A telescopic column stands on the deck of a mobile robot, and this part joins the two. Take the column's axis as origin, x forward.

Below is a flat deck with M6 nuts at x = ±89, y = ±75. Above stands the column's outer tube, 160 x 160, with an M6 thread in each corner at (±70, ±70). Inside it, a ball screw drive stands on four 8 mm pillars with M5 threads, at x = -49.5 and -2.5, y = ±17.5. The drive pushes down with 720 N, 2100 at peak. Its cables come up through the deck in a 16 mm hole at x = -26, y = 0.

The arm on the column tilts it with up to 220 N m, in any direction. The robot works indoors, and hands will touch the edges. The tube and the drive go on before the column is set on the deck. We need one a year.

Everything here is a hole pattern between two flat faces, so a plate is enough: 6061-T6, 200 x 200 x 12, laser-cut, drilled, tumbled to take the edges off, and powder coated.

Tube and pillars are screwed from below, before the column meets the deck. Their heads must then lie flush, so these eight holes are countersunk. An M6 head sinks 3.4 mm, which leaves 8.6 of the 12 mm under load.

The four deck screws come from above, outside the tube. At x = ±89 a 10 mm head stands 4 mm clear of the tube's wall, and the plate's edge lies 11 mm beyond the screw. When the column tilts by 220 N m, the two far screws hold it over at least 175 mm: 220 / 0.175 / 2 = 630 N each, little for an M6.

The 16 mm cable hole lies in the middle of the pillars and goes straight through.

CAD program (build123d, mm):

```python
"""Lift foot. x and y run from the column's axis, z from the floor: the plate lies on the deck at z = 296."""

import math
from types import SimpleNamespace as Sizes
from build123d import *

PITCH = {2: 0.4, 2.5: 0.45, 3: 0.5, 4: 0.7, 5: 0.8, 6: 1, 8: 1.25, 10: 1.5}  # ISO 261 coarse
CLEAR = {2: 2.4, 2.5: 2.9, 3: 3.4, 4: 4.5, 5: 5.5, 6: 6.6, 8: 9}  # ISO 273 medium
SINK = 2.24  # ISO 10642 head across, in diameters
LEAD_IN = 0.5  # chamfer on bores, spigots and shaft ends
UP = (0, 0, 1)


def corners(x, y, z=0):
    return [(a * x, b * y, z) for a in (1, -1) for b in (1, -1)]


def rounded(x, y, r):
    return [(x, -y, r), (x, y, r), (-x, y, r), (-x, -y, r)]


def facing(at, way):
    """A place whose z axis points along way."""
    return Plane(at, z_dir=way).location


def outline(*points, on=Plane.XY):
    """A flat face through (u, v) points; a third number rounds that corner."""
    face = Face(Wire.make_polygon([p[:2] for p in points]))
    for radius in sorted({p[2] for p in points if len(p) > 2 and p[2]}):
        face = face.fillet_2d(radius, [v for v in face.vertices() if any(p[2:] == (radius,) and math.dist(p[:2], (v.X, v.Y)) < 1e-6 for p in points)])
    return on * (face if face.normal_at().Z > 0 else -face)


def half_section(*points):
    """The half section of a round piece through (diameter, z) points; a third number chamfers that corner."""
    line = []
    for before, point, after in zip(points[-1:] + points[:-1], points, points[1:] + points[:1]):
        here = Vector(point[0] / 2, point[1])
        line += [here + (Vector(p[0] / 2, p[1]) - here).normalized() * point[2] for p in (before, after)] if point[2:] else [here]
    return outline(*[(p.X, p.Y) for p in line], on=Plane.XZ)


def rod(d, at, way, length):
    return Solid.make_cylinder(d / 2, length, Plane(at, z_dir=way))


def drill(kind, size, spots, way, depth):
    """Holes from each spot along way. Kinds: plain and reamed (through), counterbore, dowel (reamed, blind), thread (through), tapped (blind), port (tapped in an extrusion's hole), sunk (for a countersunk screw), seat (a bore's lead-in)."""
    shape = [(size, 0), (size, depth), (0, depth)]
    if kind == "tapped":
        core, deep = round(size - PITCH[size], 1), depth + 3 * PITCH[size]
        shape = [(size, 0), (size, depth), (core, depth), (core, deep), (0, deep + 0.3 * core)]
    if kind == "dowel":
        core = round(size - 0.2, 1)
        shape = [(size, 0), (size, depth), (core, depth), (core, depth + 1), (0, depth + 1 + 0.3 * core)]
    if kind == "sunk":
        shape = [(SINK * size, 0), (CLEAR[size], (SINK * size - CLEAR[size]) / 2), (CLEAR[size], depth), (0, depth)]
    if kind == "seat":
        shape = [(size + 2 * LEAD_IN, 0), (size - 2 * LEAD_IN, 2 * LEAD_IN), (0, 2 * LEAD_IN)]
    tool = Solid.revolve(half_section((0, 0), *shape), 360, Axis.Z)
    add([facing(spot, way) * tool for spot in spots], mode=Mode.SUBTRACT)


def bore(d, spots, way, depth):
    """Round openings that are milled, cut or printed."""
    add([rod(d, spot, way, depth) for spot in spots], mode=Mode.SUBTRACT)


def placed(place, spots):
    return [tuple((place * Pos(*spot)).position) for spot in spots]


DECK_TOP = 296
LIFT = Sizes(x=138, foot=200, foot_t=12, bolts=corners(89, 75), top=1000, top_t=15, groove=8, stroke=400, lead=(112, 0), lead_d=16)
LIFT_FLOOR = DECK_TOP + LIFT.foot_t
TUBE_WALL = 4
PORT = 6
WIPER_T = 4
FINGER_GAP = 25  # ISO 13854: left between the column and all that comes down on it or passes it
TUBE_TOP = LIFT.top - FINGER_GAP - WIPER_T - 4  # under the wipers and the heads of their screws
OUTER = Sizes(x=80, y=80, low=LIFT_FLOOR, high=TUBE_TOP, groove=-20, groove_size=(4, 1))
TUBE_LUG = Sizes(w=12, long=20)
DRIVE = Sizes(x=26, pillar=(23.5, 17.5), pillar_d=8, motor_d=50, motor_pcd=28, motor_pilot=20, shaft=8, bell=125, bell_w=(56, 49), bell_floor=6, support=180, support_d=36, support_pcd=44, support_t=10)
STAGES = (Pos(-DRIVE.x, 0, LIFT_FLOOR), Pos(DRIVE.x, 0, LIFT.top) * Rot(0, 180, 0))


def port_spots(tube, z):
    inset = TUBE_WALL + TUBE_LUG.w / 2
    return corners(tube.x - inset, tube.y - inset, z)


def pillar_spots(z):
    return corners(*DRIVE.pillar, z)


with BuildPart() as plate:
    extrude(outline(*rounded(LIFT.foot / 2, LIFT.foot / 2, 10), on=Plane.XY.offset(DECK_TOP)), LIFT.foot_t, UP)
    bore(LIFT.lead_d, [(LIFT.lead[0] - LIFT.x, LIFT.lead[1], DECK_TOP)], UP, LIFT.foot_t)
    drill("plain", CLEAR[6], [(x, y, DECK_TOP) for x, y, _ in LIFT.bolts], UP, LIFT.foot_t)
    drill("sunk", PORT, port_spots(OUTER, DECK_TOP), UP, LIFT.foot_t)
    drill("sunk", 5, placed(STAGES[0], pillar_spots(-LIFT.foot_t)), UP, LIFT.foot_t)

result = plate.part
```
